This part ties things together across a kit-built robot car, once under the battery and once at the tail of the roof.

Measured from its middle, along its length:

- Battery position: two lengthwise carriers bolt on at ±30 mm with M3.5 screws. Posts stand at ±40 mm on M3 studs, each with a 6 mm round spacer at its foot. A clip pulls each post up with 15 N, acting 12.5 mm inboard of the post.
- Roof position: M3 posts at ±40 mm, a roof member at 0 with M3.5.
- Holes follow the kit: 4 mm at 10 mm pitch, so the part can be used again in other builds.
- The battery box lies 2.4 mm above it.
- Dry rooms, children's hands.

Two go into each car, 2,000 a year.

All the bolts fall on the 10 mm grid between -40 and +40, so a straight flat strip with nine 4 mm holes does both jobs. It is 10 mm wide with round ends of 5 mm radius, 90 mm long in all, which leaves 3 mm of metal round the last hole.

The clips set the thickness. 15 N at 12.5 mm, less the 3 mm radius of the post's spacer, is 143 N mm. Even on the 6 mm of width left beside a hole, 1 mm sheet has a modulus of 1.0 mm³ and sees 143 MPa. DC01 yields at about 230 MPa. By the same cautious reckoning a 0.7 mm strip would see 290 MPa, so I stay at 1 mm.

A small die pierces and blanks it; the cut edge is only some 300 mm, about 90 kN. The strip is tumbled to round its edges, then painted.

The model, in CadQuery:

```python
"""Cross strip."""

import cadquery as cq

pitch = 10
sheet = 1
hole_d = 4
strip_w = 10
cross_holes = 9


def flat_strip(holes):
    return (
        cq.Workplane("XY")
        .slot2D((holes - 1) * pitch + strip_w, strip_w)
        .extrude(sheet)
        .faces(">Z")
        .workplane(origin=(0, 0, sheet))
        .rarray(pitch, 1, holes, 1)
        .hole(hole_d)
    )


result = flat_strip(cross_holes)
```
